- Body of a card remote for the pocket, at most 100 x 36 x 9 mm. It holds everything else in the remote.
- Datum: middle of the underside, x lengthwise.
- Circuit board: 84 x 27.5 x 1 mm, underside at z 5.7. Its corner at -x, -y is rounded 7 mm, the others 2 mm. Keys from x -19 to 34 are pressed on it with about 3 N.
- Key film: 86 x 29.5 mm, lies on the board. Its corner at -x, -y is rounded 8 mm, the others 3 mm.
- Coin cell drawer: slides in from the -x end and stops at x -24. It fills y -13 to 11.3 and z 1.25 to 4.8. Its latch has a 0.9 mm barb that catches at x -41.2 on the +y side and is pushed aside by a nail. A pull lip under its outer end is 12 mm wide, centred on y -3. Opening must take both at once, latch and lip, to keep small children from the cell.
- A groove in the drawer's underside, at y -11.35 and 1.14 mm wide, is there to stop it going in upside down.
- Infrared diode: 3 mm, points out at the +x end, y 0, z 3.7.
- 50,000 a year; expect drops on hard floors.

Board, cell and floor stack up to a case 7 mm high; walls of 1.8 mm round the board make it 88 x 31.5 mm. ABS takes the drops, and the floor can be 1.2 mm.

The film lies in a shallow recess, so its edge is protected. Key presses would bend a board held only at its rim, so ten ribs on the floor carry it, two of them along the middle.

The drawer runs between two rails with 0.12 mm of play on each side and meets stops at its nose. A rib 0.9 mm wide and 1 high fits its groove and blocks it when turned over. At the mouth a jamb catches the barb. The wall is relieved beside the latch and the floor is cut away at the lip, so that two nails can work at once.

The drawer's way and the 3.4 mm diode hole run endwise; each takes one slide.

CAD program (build123d, mm):

```python
"""Remote case."""

import math
from build123d import *

ROOT = 0.8
RIB_ROOT = 0.6
DRAFT = 0.7
LEAST_DRAFT = 0.55
REMOTE_L, REMOTE_W, REMOTE_H, REMOTE_CORNER = 88, 31.5, 7, 4
REMOTE_RIM, FILM_BIG_CORNER = 1, 8
REMOTE_WALL, REMOTE_FLOOR = 1.8, 1.2
CARD_Z, CARD_T = 5.7, 1  # the remote's board
CARD_TOP = CARD_Z + CARD_T
DRAWER_Y = (-13, 11.3)
DRAWER_TOP = 4.8
DRAWER_NOSE = -24
DRAWER_PLAY = 0.12
GUIDE_X, GUIDE_Y, GUIDE_W, GUIDE_H = -41.3, -11.35, 0.9, 1  # rib in the case: it steers the drawer, and bars it upside down
LATCH_T = 1.2
LATCH_ROOT = -33
JAMB_X, JAMB_RELIEF = -41.2, (0.9, 2.2)  # the face that the barb catches; room for a nail beside the latch
LIP_Y, LIP_W, LIP_T, NAIL_ROOM = -3, 12, 1, 1.8  # for a fingernail, from below
IR_HOLE, IR_Z = 3.4, 3.7
CUT = Mode.SUBTRACT


def tan(degrees):
    return math.tan(math.radians(degrees))


def post(d, z0, z1, draft=DRAFT, mode=Mode.ADD):
    """A round boss or cored hole, d across at z0 and narrowing toward z1."""
    radii = (d / 2, d / 2 - abs(z1 - z0) * tan(draft))
    with Locations((0, 0, (z0 + z1) / 2)):
        if draft:
            Cone(*(radii if z1 > z0 else radii[::-1]), abs(z1 - z0), mode=mode)
        else:
            Cylinder(d / 2, abs(z1 - z0), mode=mode)


def pin(d, z0, z1, mode=Mode.ADD):
    """A parallel pin or hole."""
    post(d, z0, z1, 0, mode)


def slab(x0, x1, y0, y1, z0, z1, draft=DRAFT, mode=Mode.ADD):
    """A block or pocket with these sides at z0, narrowing toward z1."""
    e = abs(z1 - z0) * tan(draft)
    rims = [Wire.make_polygon([(x0 + k, y0 + k, z), (x1 - k, y0 + k, z), (x1 - k, y1 - k, z), (x0 + k, y1 - k, z)]) for k, z in ((0, z0), (e, z1))]
    add(Solid.make_loft(rims, ruled=True), mode=mode)


def upright(edges):
    """Those of the edges that run along the pull."""
    return edges.filter_by(lambda edge: abs((edge @ 1 - edge @ 0).Z) > 0.95 * edge.length)


def floor_of(piece, z):
    """The largest flat face at height z."""
    return piece.faces().filter_by(Plane.XY).filter_by_position(Axis.Z, z - 1e-4, z + 1e-4).sort_by(SortBy.AREA)[-1]


def outline(points, plane=Plane.XZ):
    """A face through (u, v) or (u, v, rounding)."""
    with BuildSketch(plane) as face:
        Polygon(*[p[:2] for p in points], align=None)
        for u, v, r in (p for p in points if len(p) > 2 and p[2] > 0):
            fillet(face.vertices().sort_by_distance((u, v, 0))[0], r)
    return face.sketch


def remote_points(depth):
    x, y = REMOTE_L / 2 - REMOTE_RIM - depth, REMOTE_W / 2 - REMOTE_RIM - depth
    r = REMOTE_CORNER - REMOTE_RIM - depth
    return [(-x, -y, FILM_BIG_CORNER - depth), (x, -y, r), (x, y, r), (-x, y, r)]


def drawer_way():
    """The mouth in the case's end, with the relief beside the latch; it widens outward."""
    low, high, end = DRAWER_Y[0] - DRAWER_PLAY, DRAWER_Y[1] + DRAWER_PLAY, -REMOTE_L / 2
    deep, wide = JAMB_RELIEF
    with BuildPart() as way:
        plan = [(end - 1, low - 0.6), (end + 0.2, low - 0.6), (end + 1.2, low - 0.05), (LATCH_ROOT - 4, low), (LATCH_ROOT - 4, high), (end + deep + 0.6, high + 0.05),
                (end + deep, high + 0.5), (end - 1, high + 0.5)]
        extrude(outline(plan, Plane.XY.offset(REMOTE_FLOOR)), amount=DRAWER_TOP + 0.2 - REMOTE_FLOOR)
        slab(end - 1, end + deep, high - LATCH_T, high + wide, -0.5, DRAWER_TOP + 0.2, 0)
    return way.part


ledge, side = REMOTE_WALL - REMOTE_RIM, REMOTE_W / 2 - 1.2
low, high = DRAWER_Y[0] - DRAWER_PLAY, DRAWER_Y[1] + DRAWER_PLAY
with BuildPart() as case:
    with BuildSketch(Plane.XY.offset(REMOTE_H)):
        RectangleRounded(REMOTE_L, REMOTE_W, REMOTE_CORNER)
    extrude(amount=-REMOTE_H, taper=1)
    fillet(case.faces().sort_by(Axis.Z)[0].edges(), 1)
    extrude(outline(remote_points(-0.1), Plane.XY.offset(CARD_TOP)), amount=1, mode=CUT)
    # inside
    extrude(outline(remote_points(ledge), Plane.XY.offset(CARD_TOP)), amount=REMOTE_FLOOR - CARD_TOP, taper=1, mode=CUT)
    with BuildPart():  # ribs carry the board
        for y0, y1 in ((-side, -high), (high, side)):
            for x in (-12, 0, 18, 36):
                slab(x - 0.55, x + 0.55, y0, y1, REMOTE_FLOOR, CARD_Z)
        for x in (-3, 28):
            slab(x - 0.55, x + 0.55, -2.5, 2.5, REMOTE_FLOOR, CARD_Z)
    fillet(upright(case.edges(Select.NEW)), ROOT)
    fillet(floor_of(case, REMOTE_FLOOR).edges(), RIB_ROOT)
    stop = DRAWER_NOSE + 0.15
    for y0, y1 in ((-side, low + 2.6), (high - 2.4, side)):  # the drawer's stops
        slab(stop, stop + 1.1, y0, y1, REMOTE_FLOOR, CARD_Z)
    slab(JAMB_X, stop + 0.5, -side, low, REMOTE_FLOOR, CARD_Z, LEAST_DRAFT)  # its two rails, the jamb and the pocket for the barb
    rail = [(JAMB_X + 3, high + 0.6), (JAMB_X + 4, high), (stop + 0.5, high), (stop + 0.5, high + 1.2), (JAMB_X + 3, high + 1.2)]
    extrude(outline(rail, Plane.XY.offset(REMOTE_FLOOR)), amount=CARD_Z - REMOTE_FLOOR, taper=LEAST_DRAFT)
    slab(JAMB_X - 1.5, JAMB_X, high, side - 0.5, REMOTE_FLOOR, CARD_Z, LEAST_DRAFT)
    add(drawer_way(), mode=CUT)
    guide = [(GUIDE_X, GUIDE_Y - 0.15), (GUIDE_X + 1, GUIDE_Y - GUIDE_W / 2), (stop + 0.5, GUIDE_Y - GUIDE_W / 2)]
    extrude(outline(guide + [(x, 2 * GUIDE_Y - y) for x, y in guide[::-1]], Plane.XY.offset(REMOTE_FLOOR)), amount=GUIDE_H)
    slab(-REMOTE_L / 2 - 1, LIP_T + NAIL_ROOM - REMOTE_L / 2, LIP_Y - LIP_W / 2 - 0.3, LIP_Y + LIP_W / 2 + 0.3, 0, REMOTE_FLOOR, mode=CUT)
    with Locations(Plane.YZ.offset(REMOTE_L / 2) * Pos(0, IR_Z)):
        pin(IR_HOLE, 0, -REMOTE_WALL - 0.2, CUT)

result = case.part
```
